Design the hub that joins a rubber tyre to the drive shaft of a household cleaning robot. Measure along the axle, outward from the gearbox's seam, in mm.

- Shaft end: hexagon from 21.5 to 29, 6.4 across flats at its root and tapering by 0.6° a side to 6.24 at its end, with a pilot for a 2.6 screw whose head is 4.9 across and 2.2 high.
- The gearbox's neck, 12.1 across, ends at 21.3; the body's wall is at 15.7.
- Tyre: 62 outside, from 17.5 to 33.5, bore 52.8. In its middle, at 25.5, an inner groove of 54.8 is 1.4 wide at the bottom and 3 at the bore.
- Nothing may stand out beyond the tyre's outer face.
- Carries 7 N and drives with up to 0.33 N·m.
- Hair must not find a straight way to the shaft.
- 200,000 hubs a year.

The rim is 54 mm, so the tyre stretches by about 2% and grips without glue. A bead of 56 mm fills the tyre's groove and stops it walking off sideways. The mould parts on that bead, where the tyre hides the line.

ABS is stiff enough at these loads. A disc only 1.7 mm thick joins boss and rim, and six ribs of 1.2 mm behind it carry the side loads. The boss is 11 mm across, with a 6.5 mm hexagon socket as deep as the shaft's. The socket tapers like the shaft, to 6.34 mm at its bottom, so the play is 0.1 mm all the way. The screw clamps the disc against the shaft's end.

The disc sits 2.8 mm inside the tyre's outer face, so the screw's head, 2.2 high, stays below it. On the inner side the hub is a deep dish. Its rim starts at 17.8 and the gearbox's neck ends at 21.3, so the rim overlaps the neck by 3.5 mm and hair has to go round a corner to reach the shaft.

CAD program (CadQuery, mm):

```python
"""Wheel hub."""

import math

import cadquery as cq

WALL = 2
LEAST_DRAFT = 0.6
COVE = WALL / 2
CLEAR_D = 2.9
WHEEL_X = 103
TYRE_W = 16
RIM_D, BEAD_D, HUB_FACE = 54, 56, 2.8
DRIVE_X = 77.5
JOURNAL_END = 21.5
HEX_AF = 6.4
HEX_END = 29


def tyre_span():
    middle = WHEEL_X - DRIVE_X
    return middle - TYRE_W / 2, middle, middle + TYRE_W / 2


inner, middle, outer = tyre_span()
rim, bead, boss, lean, face = RIM_D / 2, BEAD_D / 2, HEX_AF / 2 + 2.3, 0.1, outer - HUB_FACE

# radius and height
corners = [
    (CLEAR_D / 2, JOURNAL_END),
    (boss - lean, JOURNAL_END),
    (boss, HEX_END),
    (rim - 2, HEX_END),
    (rim - 1.8, inner + 0.3),
    (rim - lean, inner + 0.3),
    (rim, middle - 1.5),
    (bead, middle - 0.7),
    (bead, middle + 0.7),
    (rim, middle + 1.5),
    (rim - lean, outer - 0.3),
    (rim - 1.8, outer - 0.3),
    (rim - 3.5, face),
    (CLEAR_D / 2, face),
]
profile = (
    cq.Sketch()
    .polygon(corners + corners[:1])
    # both ends of the web's underside, and the rim end of its outer face
    .vertices(cq.selectors.BoxSelector((boss - 0.05, HEX_END - 0.1, -1), (rim - 1.9, face + 0.1, 1)))
    .fillet(COVE)
)
hub = cq.Workplane("XZ").placeSketch(profile).revolve(360, (0, 0, 0), (0, 1, 0))

# six ribs, narrowing downwards from the web
rib_start, rib_end = HEX_AF / 2 + 1, rim - 1.2
ribs = (
    cq.Workplane("YX", origin=(0, 0, HEX_END))
    .polarArray((rib_start + rib_end) / 2, 0, 360, 6)
    .rect(rib_end - rib_start, 1.2)
    .extrude(HEX_END - JOURNAL_END - 2, taper=LEAST_DRAFT)
)

hexagon = (
    cq.Workplane("XY", origin=(0, 0, JOURNAL_END))
    .polygon(6, (HEX_AF + 0.1) / math.cos(math.radians(30)))
    .extrude(HEX_END - JOURNAL_END, taper=LEAST_DRAFT)
)

result = hub.union(ribs).cut(hexagon)
```
